A folding propeller blade needs a pivot that also fixes it to the motor's aluminium cap. Buyers will undo it to change a blade, with one small key.

Take the top of the cap's pad as z = 0. The pad is tapped M1.6 x 0.35 from z = -0.5 down to -2.5, with a 1.7 mm relief above the thread. Copper coils pass 0.35 mm below the pad's underside. The blade's hub has a 2.5 bore and is 3.15 high to the seat for a head. Above that is a recess 4.1 across and 1.25 deep. The blade must stay free to swing when the pivot is tight.

At 10,500 rpm the blade pulls outward with 24 N. Quantity: 800,000 a year.

The screw has to be tight while the blade is loose, so it seats on the cap by a shoulder. The shoulder is 3.45 long against the hub's 3.15, which leaves 0.3 mm of end play however hard the key turns. At 2.2 across it has 0.3 of play in the bore.

The thread is the weak place. Alone, its 1.17 mm core would see 24 x 2.4 / 0.157 mm³ = 370 MPa in bending, with the blade lifted by its end play and the pull at the middle of the bore. The tight shoulder has to share that on its seat, which a spin test must prove. If the screw shakes loose, the blade flies off, so the thread gets a drop of medium thread locker, kept clear of the hub. The key still undoes it, and each change of blade needs a fresh drop.

The thread is 2.4 long, so it ends 0.1 inside the pad and can't reach the coils. The head, 3.6 x 1.1, goes into the recess and has a 1.5 mm hexagon socket, 0.8 deep. At 3.8 across it would have only 0.3 of play there, the same as the shoulder in the bore, so a head slightly off centre would take the pull first. The lever would then grow to 3.95, and the thread alone would see 24 x 3.95 / 0.157 = 600 MPa. At 3.6 the head stays 0.1 clear of the recess's wall when the shoulder bears. At 800,000 a year I head the blank from C10C wire, roll the thread and plate it with nickel, which wastes almost no metal.

The part in CadQuery (millimetres):

```python
"""Pivot screw. Shoulder screw M1.6; z = 0 is the underside of the shoulder, which seats on the cap's pad."""

import math

import cadquery as cq

SHOULDER_D, SHOULDER_L, PIVOT_HEAD, PIVOT_THREAD = 2.2, 3.45, (3.6, 1.1), (1.6, 2.4)  # the head has more play than the shoulder, which takes the pull
PIVOT_SOCKET = (1.5, 0.8)


(head, head_h), (thread, length) = PIVOT_HEAD, PIVOT_THREAD
top = SHOULDER_L + head_h
screw = (
    cq.Workplane("XZ")
    .polyline([(0, -length), (thread / 2, -length), (thread / 2, 0), (SHOULDER_D / 2, 0), (SHOULDER_D / 2, SHOULDER_L), (head / 2, SHOULDER_L), (head / 2, top - 0.3), (head / 2 - 0.3, top), (0, top)])
    .close()
    .revolve(360, (0, 0, 0), (0, 1, 0))
)
socket = (
    cq.Workplane("XY", origin=(0, 0, top))
    .polygon(6, PIVOT_SOCKET[0] / math.cos(math.pi / 6))
    .extrude(-PIVOT_SOCKET[1])
)

result = screw.cut(socket)
```
